- Carries the sensor by which a small robot follows a black line on white paper, together with its trimmer and trigger circuit.
- Datum: the middle one of three M2 bolts that stand in a row across the robot at 5 mm pitch. They come from above, hold the board up against a post 8.1 × 16.1 mm, and bring plus, signal and ground.
- The post's underside is 8 mm above the floor.
- Infrared LED and phototransistor: bodies 2 × 2.5 mm, leads to 3.1 mm each side, each with a lens 1.9 across and 1.4 long on its face. Both should look at the same spot, as far forward as possible.
- A bumper's face is 27.9 mm ahead of the datum and moves back by 1 mm; it must hit first.
- 10,000 a year.

Both parts can lie face down on top of the board, each with its lens in a 2 mm hole. They then look straight at the paper from 8 - 1.4 = 6.6 mm, and the 1.6 mm FR4 round each lens helps to screen it from its neighbour.

The holes are 20.7 and 23.3 mm ahead of the bolts. At 2.6 mm apart the two bodies just clear each other, and the lenses look at nearly the same spot. The board ends at 25.2 mm, which is 1.7 mm behind the bumper even when that is pushed in.

Round the bolts the board is 20 mm wide and runs 5.2 mm behind them, which gives the post a full seat and leaves room for the trimmer and trigger. Ahead it narrows to a blunt nose, 5 mm wide. The three bolt holes are 2.2 mm. It is an ordinary routed board with no inside corners.

The model, in CadQuery:

```python
"""Line board."""

import cadquery as cq

PCB_T = 1.6
FRONT_X = -24.7
PORT_PITCH = 5
PORT_PINS = (-PORT_PITCH, 0, PORT_PITCH)
BOLT_HOLE = 2.2
LINE_NOSE = -49.9
LINE_NOSE_HALF = 2.5
LINE_SHOULDER = -42.6
LINE_HALF = 10
LINE_REAR = -19.5
LINE_LED_X, LINE_SENSOR_X = -48, -45.4
LENS_HOLE = 2


def both_sides(half):
    """An outline from its half at +y."""
    return [*half, *((x, -y) for x, y in reversed(half))]


LENS_PLACES = [(x - FRONT_X, 0) for x in (LINE_LED_X, LINE_SENSOR_X)]

line_outline = both_sides([(x - FRONT_X, y) for x, y in ((LINE_REAR, LINE_HALF), (LINE_SHOULDER, LINE_HALF), (LINE_NOSE, LINE_NOSE_HALF))])

board = (
    cq.Workplane("XY")
    .polyline(line_outline)
    .close()
    .extrude(PCB_T)
    .faces(">Z")
    .workplane(origin=(0, 0, 0))
    .pushPoints([(0, y) for y in PORT_PINS])
    .hole(BOLT_HOLE)
    .faces(">Z")
    .workplane(origin=(0, 0, 0))
    .pushPoints(LENS_PLACES)
    .hole(LENS_HOLE)
)

result = board
```
